In a patient lift, an air cylinder's rod pulls a rope upward. This part joins the two, keeps the rod's end on its line and carries the force sensor between them. The datum is the rod's axis, which is also the rope's; heights are from the rod eye's pin.

- Rod eye: 21 mm wide, 42 mm across, bore 16 mm.
- Force sensor below: M10 thread in its top, on the axis, held by an M10 x 25 cap screw.
- Guide block: its face lies 33 mm behind the axis and its middle 56 mm to one side. Four M5 threads, 32 mm apart across and 36 along, centred 17 mm below the pin.
- A cable holder, 10 mm thick, sits on the front face, 20 mm ahead of the axis, with two M4 screws 20 mm apart, 37 mm below the pin.
- Pull: 1.5 kN, peak 3 kN. Travel 900 mm.
- 60 a year.

Rod and rope share one axis, so the part is a fork above and a floor below, both centred on it, with an arm to the guide block. The block then takes only side forces. It is milled from 6061-T6, which keeps the moving mass low and the guide face true to the pin's bore.

The fork's gap is 22 mm for the 21 mm eye. Its cheeks are 10.5 mm thick: 3 kN on a 16 mm pin presses them with 9 MPa. The floor is 10 mm thick, and across the gap it bends at about 24 MPa.

The pin lies 32 mm above the floor. The sensor's screw head takes 10 mm of that and the eye's ring 21, so 1 mm stays free. The arm is 12 mm thick, with four 5.5 mm holes. The holder's two M4 threads lie in the floor's front edge.

The part in FreeCAD (millimetres):

```python
"""Slider right. A clevis for the ISO 8139 rod eye. It guides the piston rod's end and carries the force sensor.
z = 0 is the floor's underside. The rod's axis stands at x = 16, y = 42, and the pin lies at z = 42. The front face looks toward +x; AHEAD is +y, along the pin."""

import FreeCAD as App
import Part
from FreeCAD import Vector
from math import sin, tan

RIGHT = Vector(1, 0, 0)
LEFT = Vector(-1, 0, 0)
AHEAD = Vector(0, 1, 0)
UP = Vector(0, 0, 1)
PITCH = {3: 0.5, 4: 0.7, 5: 0.8, 6: 1, 8: 1.25, 10: 1.5, 12: 1.75}  # ISO metric coarse
CLEAR = {3: 3.4, 4: 4.5, 5: 5.5, 6: 6.6, 8: 9, 10: 11, 12: 13.5}  # ISO 273 medium
CLEVIS_GAP = 27
CLEVIS_T = 8
SPINE_X = -47
GUIDE_Y = -14
GUIDE_FACE = SPINE_X + 30
HOLDER_T = 10
HOLDER_SCREWS = (32, 52)
CYLINDER_AT = (16, 42)
CARRIAGE_H = 50
SLIDER_SCREWS = [(y, z) for y in (-16, 16) for z in (-18, 18)]
ROD_EYE_W = 21
ROD_EYE_BORE = 16
SLIDER_H, SLIDER_FLOOR, SLIDER_PIN, SLIDER_W, SLIDER_X = 62, 10, 42, CLEVIS_GAP + 2 * CLEVIS_T, CYLINDER_AT[0] + 20


def outline(corners):
    """The face inside a closed line through corners (x, y, radius)."""
    spots, arcs = [Vector(x, y, 0) for x, y, r in corners], []
    for k, here in enumerate(spots):
        r = corners[k][2]
        a = (spots[k - 1] - here).normalize()
        b = (spots[(k + 1) % len(spots)] - here).normalize()
        half = a.getAngle(b) / 2
        arcs.append((here + a * (r / tan(half)), here + (a + b).normalize() * (r / sin(half) - r), here + b * (r / tan(half))))
    edges = []
    for arc, after in zip(arcs, arcs[1:] + arcs[:1]):
        edges += [Part.LineSegment(arc[2], after[0]).toShape(), Part.Arc(*after).toShape()]
    return Part.Face(Part.Wire(edges))


def block(x0, x1, y0, y1, z0, z1):
    return Part.makeBox(x1 - x0, y1 - y0, z1 - z0, Vector(x0, y0, z0))


def drill(shape, d, spots, way, depth):
    return shape.cut([Part.makeCylinder(d / 2, depth, Vector(*at), way) for at in spots])


def tap(shape, d, spots, way, depth):
    """Blind threads, drilled three pitches deeper."""
    shape = drill(shape, d, spots, way, depth)
    return drill(shape, round(d - PITCH[d] + 0.01, 1), spots, way, depth + 3 * PITCH[d])


def holder_screws(x):
    return [(x, y, HOLDER_T / 2) for y in HOLDER_SCREWS]


def slider_outline():
    y, w = CYLINDER_AT[1], SLIDER_W / 2
    return [(GUIDE_FACE, GUIDE_Y - 22, 2), (GUIDE_FACE + 12, GUIDE_Y - 22, 2), (GUIDE_FACE + 12, y - w, 8.5), (SLIDER_X, y - w, 4), (SLIDER_X, y + w, 4), (GUIDE_FACE, y + w, 4)]


(x, y), half = CYLINDER_AT, (ROD_EYE_W + 1) / 2
part = outline(slider_outline()).extrude(UP * SLIDER_H)
part = drill(part, CLEAR[10], [(x, y, 0)], UP, SLIDER_H)
part = part.cut(block(GUIDE_FACE, SLIDER_X, y - half, y + half, SLIDER_FLOOR, SLIDER_H))
part = drill(part, ROD_EYE_BORE, [(x, y - SLIDER_W / 2, SLIDER_PIN)], AHEAD, SLIDER_W)
part = drill(part, CLEAR[5], [(GUIDE_FACE, GUIDE_Y + dy, CARRIAGE_H / 2 + dz) for dy, dz in SLIDER_SCREWS], RIGHT, 12)
part = tap(part, 4, holder_screws(SLIDER_X), LEFT, 10)

result = part
Part.show(result)
```
